An upright gear motor turns the top of a toy chassis. Design the half of its case that fastens it to the chassis. The datum is the motor's axis at the level of the frame's holes.

- Two frame holes are at height 0 and two beam holes at -8 mm, all 4 mm either side of the axis. They are 4.9 mm wide and 7.8 mm deep, with faces 8.1 mm from the axis, and widen to 6.2 mm for the last 0.8 mm at each end. The beam is loose and hangs only on this part. A tile behind it laps the frame and needs two 4.8 x 1.8 mm studs.
- The motor is 12 x 10 mm and lies from -36.4 to -12.4 mm.
- Its output hub is 7 mm across, with an 8.4 mm collar at 1.4 to 2.4 mm. A pinion of 16 mm pitch diameter turns above 4 mm, with the middle of its teeth at 7 mm.
- The other half meets this one at the axis plane, with two 1.6 x 2 mm pegs at height -1.6 mm, 5.8 mm either side. Two 1.7 mm screws at -8 mm, 5.5 mm either side, reach 3.4 mm in.
- A twin lead leaves sideways at -38 mm. The stop moulded on it has a neck 2 mm high and 4.6 mm deep, and a 3 mm high head inside the case.
- Nothing may hang below -42 mm. Motor torque reaches 0.11 N m. 20,000 a year.

The motor's torque tries to twist the case off the frame. Of the four posts, only the upper two reach the frame. They stand 8 mm apart, so each takes 110 / 8 = 14 N of push or pull. The pinion's teeth, at 8 mm radius, also load the case along the posts with 110 / 8 = 14 N, half on each, so one post sees about 21 N. The teeth push 7 mm above the posts, which also tips the case with 14 x 7 = 98 N mm. Each post takes half of that in bending, at about 4 MPa.

The posts are moulded on, which saves loose pins. They are 0.09 mm tight where their holes are narrowest. The upper pair is split by a 1.2 mm slot, so it springs. The 1.5 mm of whole ring before the slot is 0.07 mm tight on average and presses with about 8 MPa on 23 mm², so at a friction of 0.3 each post grips with 8 x 23 x 0.3 = 55 N when new. ABS relaxes with time, so the 21 N must still be proved on aged parts, with the load put on at the pinion. The lower pair goes through the beam and ends in studs for the tile, which locks the case on.

The half is 44.8 mm high, 15.8 mm wide and 7.9 mm deep, and ends at -40.9 mm. Its pocket fits the motor closely, so the flat sides stop it from turning. A bridge round the hub carries the 1.35 mm screw pilots.

The lead lies in a notch that is open at the joint. It can be soldered first, and the other half shuts it in. In injection-moulded ABS everything draws straight, without slides.

CAD program (FreeCAD, mm):

```python
"""Case back. Two split posts press into the H-frame's ear, and two into the beam under it.

These end in studs for the tile, which laps the ear and so locks the case on."""

import math
import FreeCAD as App
import Part
from FreeCAD import Vector

U = 8
GAP = 0.1  # each block stands this far inside its cell
THICK = U - 2 * GAP  # along a hole
HOLE = 4.9
RECESS_DEEP = 0.8
DRAFT = 0.55
SLOPE = math.tan(math.radians(DRAFT))
TIGHT = 0.09  # interference of the fits that nothing else holds
RUN = 0.2  # play of the running fits in motors, tracks and turntable
LEAD_IN, MOUTH = 0.4, 0.3  # on ends, and on holes
SLIT = 1
STUD, STUD_HIGH = 4.8, 1.8
PLATE = 3.2
TABLE_FRAME_H = 3 * U
OUTPUT_HUB = 7
NOTCH = (2, 4.6)
STOP_HEAD = (3, 1.2)
CASE_TOP, CASE_LONG, CASE_WIDE, CASE_WALL = 3.5 * U - GAP, 14 * PLATE, 2 * U - 2 * GAP, 1.3
N20_WIDE = 12
N20_THICK = 10
N20_GEARS = 9
N20_CAN = 15
N20_FACE = 11.6
LEAD_ROOM = 11.8
N20_LEAD_H = N20_FACE - N20_GEARS - N20_CAN - STOP_HEAD[0] / 2 - 1.5 * GAP
SOCKET_FLOOR, SOCKET_COLLAR = 22.4, 8.4
CASE_POSTS = [(h, y) for h in (3 * U, 2 * U) for y in (U / 2, -U / 2)]  # height, and y from the motor's axis
CASE_SCREW_H, CASE_SCREW_Y, CASE_SCREW_SEAT = 2 * U, 5.5, 2.6
CASE_PEG, CASE_PEG_LONG, CASE_PEG_Y = 1.6, 2, 5.8
SMALL_SCREW_LONG = 6
SMALL_PILOT = 1.35
SCREW_ROOM = 0.6  # under the tip


def turned(points):
    """A body of revolution from (radius, height) points about Z."""
    outline = Part.makePolygon([Vector(r, 0, z) for r, z in points + points[:1]])
    return Part.Face(outline).revolve(Vector(0, 0, 0), Vector(0, 0, 1), 360)


def drafted(long, wide, deep):
    """An oblong drawn up from z = 0, leaning in by the draft."""
    x, y, lean = long / 2, wide / 2, deep * SLOPE
    body = Part.makeWedge(-x, 0, -y, -y + lean, -x + lean, x, deep, y, y - lean, x - lean)
    body.rotate(Vector(0, 0, 0), Vector(1, 0, 0), 90)
    return body


def sunk(long, wide, top, deep):
    """A drafted pocket with its mouth at z = top."""
    pocket = drafted(long, wide, deep)
    pocket.rotate(Vector(0, 0, 0), Vector(1, 0, 0), 180)
    return pocket.translated(Vector(0, 0, top))


def lead_notch(long):
    """Along Y about the origin, and open at z = 0: the lead stop slides in with its wires already soldered, and the other half of the case shuts it in."""
    return drafted(NOTCH[0], long, NOTCH[1])


def case_half():
    """Half of the upright case. X is the height, with the level of the frame's holes at x = 24, and the motor's axis lies in the parting, z = 0."""
    foot, back = CASE_TOP - CASE_LONG, N20_FACE - N20_GEARS - N20_CAN
    half = drafted(CASE_LONG, CASE_WIDE, CASE_WIDE / 2).translated(Vector(CASE_TOP - CASE_LONG / 2, 0, 0))
    for x0, x1, wide, deep in ((foot + CASE_WALL, back - GAP, LEAD_ROOM, NOTCH[1] + GAP),
                               (back - GAP, N20_FACE, N20_WIDE + 0.12, N20_THICK / 2 + 0.02),
                               (N20_FACE + CASE_WALL, CASE_SCREW_H - 2.4, SOCKET_COLLAR + 0.6, N20_THICK / 2),
                               (CASE_SCREW_H + 2.4, CASE_TOP - CASE_WALL, SOCKET_COLLAR + 0.6, N20_THICK / 2)):
        half = half.cut(drafted(x1 - x0 + 0.12, wide, deep).translated(Vector((x0 + x1) / 2, 0, 0)))
    for x, r, long in ((CASE_SCREW_H, OUTPUT_HUB / 2 + RUN, 5),  # the bridge that holds the screws
                       (N20_FACE, 2.1, 3),
                       (CASE_TOP, (OUTPUT_HUB + RUN) / 2, 4)):
        half = half.cut(Part.makeCylinder(r, long, Vector(x - long / 2, 0, 0), Vector(1, 0, 0)))
    for y in (CASE_PEG_Y, -CASE_PEG_Y):
        half = half.cut(Part.makeCylinder((CASE_PEG + RUN) / 2, CASE_PEG_LONG + 2 * RUN, Vector(SOCKET_FLOOR, y, 0)))
    return half.removeSplitter()


face = CASE_WIDE / 2
half = case_half()
for h, y in CASE_POSTS:
    narrowest = RECESS_DEEP if h == TABLE_FRAME_H else THICK / 2  # where its hole grips it
    root = (HOLE + TIGHT) / 2 + narrowest * SLOPE
    tip, end = root - (THICK - LEAD_IN) * SLOPE, THICK + GAP + STUD_HIGH
    if h == TABLE_FRAME_H:
        nose = [(tip - LEAD_IN, THICK), (1.2, THICK)]
    else:
        nose = [(STUD / 2, THICK), (STUD / 2, end - MOUTH), (STUD / 2 - MOUTH, end), (1.2, end)]
    post = turned([(0, 0), (root, 0), (tip, THICK - LEAD_IN), *nose, (1.1, 1), (0, 1)])
    half = half.fuse(post.translated(Vector(h, y, face)))
for h, y in CASE_POSTS:
    if h == TABLE_FRAME_H:
        half = half.cut(sunk(U - 1, SLIT + RUN, face + THICK, THICK - 2.5).translated(Vector(h, y, 0)))
for y in (CASE_SCREW_Y, -CASE_SCREW_Y):
    half = half.cut(Part.makeCylinder(SMALL_PILOT / 2, SMALL_SCREW_LONG - CASE_SCREW_SEAT + SCREW_ROOM, Vector(CASE_SCREW_H, y, 0)))
half = half.cut(lead_notch(U).translated(Vector(N20_LEAD_H, -face, 0)))

result = half.removeSplitter()
Part.show(result)
```
